On a moving robot tool, a 12 mm air hose can swing against an anodised aluminium face and chafe. A small rest is wanted at that spot.
- It sits on a flat lid, 27 mm wide, that stands 0.2 mm proud of the frame around it.
- One M4 thread, 5.1 mm deep, in the middle of the lid is free to hold it.
- The hose runs along the lid, over the thread. It should lie at least 3 mm off the metal and not wander sideways.
- Only the hose's own weight and swing load it. Dry air, near a warm mould.
- Five a year.

Polycarbonate is softer than the anodised face and tough enough for a screw, and five pieces a year are simply milled from sheet.

The block is 33 × 26.5 × 15 mm. A groove 14 mm wide and 5.5 mm deep runs along the hose. It takes in almost half of the hose's height and leaves it 1 mm to spare on each side. The floor is 9.5 mm thick, so the hose clears the lid by more than the 3 mm asked.

Even a low button head is 2.2 mm high. On the groove's floor it would carry the hose on bare steel, where the hose should lie 3 mm off the metal, and could chafe it. So the head is sunk in a hole 8.5 mm across and 5.5 mm deep from the groove's floor, which puts it 3.3 mm below the hose. The 4 mm left under the head give an M4 × 8 screw 4 mm of thread in the lid.

Nothing holds the hose down in the groove, so whether it stays in line as it swings is to be tested.

CAD program (build123d, mm):

```python
"""Pad. Its top, on the hose's side, is z = 0 and it lies on the lid at z = -15. The hose runs along y."""

from build123d import *

CLEARANCE = {3: 3.4, 4: 4.5, 5: 5.5, 6: 6.6}
PAD_W, PAD_H, PAD_T, PAD_GROOVE_W, PAD_FLOOR = 33, 26.5, 15, 14, 9.5
PAD_SEAT_D, PAD_SEAT_DEPTH = 8.5, 5.5  # from the groove's floor; it keeps the screw's head 3.3 below the hose
DOWN = (Align.CENTER, Align.CENTER, Align.MAX)


def bore(d, depth):
    """A hole down from each current location."""
    Cylinder(d / 2, depth, align=DOWN, mode=Mode.SUBTRACT)


with BuildPart() as pad:
    Box(PAD_W, PAD_H, PAD_T, align=DOWN)
    Box(PAD_GROOVE_W, PAD_H, PAD_T - PAD_FLOOR, align=DOWN, mode=Mode.SUBTRACT)
    bore(PAD_SEAT_D, PAD_T - PAD_FLOOR + PAD_SEAT_DEPTH)
    bore(CLEARANCE[4], PAD_T)

result = pad.part
```
